Room light must not enter the measuring chamber of a microplate reader round its small drop-down door. A seal is needed on the front panel, round the opening through which the plate drawer runs out.

Positions are from the opening's centre.

- Opening: 148.6 x 31.6 mm, corner radius 4.3 mm. It must stay free.
- The shut door's flat inner face stands 1.3 mm in front of the panel. A step on it, 146 x 29 mm, enters the opening.
- Two magnet pairs pull the door shut with 3.8 N together.
- Below the opening, the top of a hinge bar lies 19.5 mm under the centre, and the door's axis 23.5 mm.
- Two round magnet pads, 7 mm across, stand 81.3 mm to either side and 15.5 mm up.
- The door opens for every plate and is wiped with 70% ethanol.
- Yearly need: 1,000.

With only 3.8 N to close the door, the seal must be soft. I use black foam, 2 mm thick, squeezed to the 1.3 mm gap, which is about a third. The magnets pull 39 mm above the door's axis, and the seal's middle lies 23.5 mm above it. Over the ring's 1,240 mm² that gives 3.8 x 39 / 23.5 / 1,240 = 0.005 MPa, or 5 kPa. Whether the foam yields that far under it is to be tested.

The piece is a flat closed ring, die cut from sheet, so no joint can let light through. It is bonded to the panel.

Its inner edge follows the opening exactly and leaves the drawer's way free. The door's step passes inside it with 1.3 mm to spare all round. The ring is 3.4 mm wide, because only 3.7 mm lies between the opening and the hinge bar. Its outer corners, of 7.7 mm radius, keep that width round the bends and clear the magnet pads by 0.8 mm.

The model, in build123d:

```python
"""Door seal: x across from the opening's centre, y up from the bench, z forward from the panel. The opening's centre lies at y = 76.5."""

from build123d import *

CUT = Mode.SUBTRACT
FOAM_T = 2
SEAL_W = 3.4
SLOT_W, SLOT_ZS = 148, (61, 92)  # the drawer's way out


def span(size, middle=0):
    return middle - size / 2, middle + size / 2


def rounded(points, r=0):
    """A polygon; r is one corner radius, or one for each corner."""
    with BuildSketch() as sketch:
        Polygon(*points, align=None)
        for point, radius in zip(points, r if isinstance(r, tuple) else [r] * len(points)):
            if radius:
                fillet(sketch.vertices().sort_by_distance((*point, 0))[0], radius)
    face = sketch.sketch.face()
    return face if face.normal_at().Z > 0 else -face


def oblong(xs, ys, r=0, inset=0):
    (x0, x1), (y0, y1) = (xs[0] + inset, xs[1] - inset), (ys[0] + inset, ys[1] - inset)
    radii = tuple(max(v - inset, 1) if v else 0 for v in (r if isinstance(r, tuple) else [r] * 4))
    return rounded([(x0, y0), (x1, y0), (x1, y1), (x0, y1)], radii)


def prism(face, z0, z1, draft=0, mode=Mode.ADD, on=Plane.XY):
    """Extrudes the face from z0 to z1; with draft it narrows on the way."""
    face = face.moved(on.offset(z0).location)
    extrude(face if z1 > z0 else -face, abs(z1 - z0), taper=draft, mode=mode)


def slot(inset=0):
    return oblong(span(SLOT_W), SLOT_ZS, 4, inset)


with BuildPart() as part:
    prism(slot(-0.3 - SEAL_W), 0, FOAM_T)
    prism(slot(-0.3), 0, FOAM_T, mode=CUT)

result = part.part
```
